Between a small drone's battery and the flat metal plate above it, something has to stop the pack from sliding and keep it off the hardware. Take the plate's centre as datum.

- The pack is soft-cased, 46 g, 20 mm wide along x and 60 mm long along y. A 15 mm wide strap pulls it up against this part, which is glued to the plate's underside.
- The strap passes through two slots in the plate, whose inner edges are at x = ±7.5 mm. Stay clear of them.
- Four screw heads, 3.8 mm across and 2 mm high, stand below the plate at x and y = ±12.75 mm. They must not dent the pack, even if it shifts sideways.
- Hard knocks in every match; dry indoor use.
- 20,000 a year, for a few cents each.

Grip and cushioning in one cheap piece means rubber, and a plain flat shape can be die-cut from strip. I choose chloroprene.

Thickness comes from the screw heads. They stand 2 mm below the plate and their inner edges are at x = 10.85 mm, only 0.85 mm outside the pack's flank, so a small shift would bring them over it. A 4 mm pad leaves 2 mm between heads and pack before the strap squeezes it.

The width is 14 mm, which leaves 0.5 mm to each strap slot. The length is 30 mm, half the pack's, so the pad reaches beyond the 15 mm strap at both ends and resists tipping. Corners have a 2 mm radius, so that they don't start to peel.

The model, in build123d:

```python
"""Battery pad. x and y start at the plate's centre; z = 0 is the face on the pack, 6 mm below that centre, and the top is glued to the plate."""

from build123d import *

GRIP_T = 4
GRIP_W = 14
GRIP_L = 30
GRIP_R = 2

with BuildPart() as pad:
    with BuildSketch():
        RectangleRounded(GRIP_W, GRIP_L, GRIP_R)
    extrude(amount=GRIP_T)

result = pad.part
```
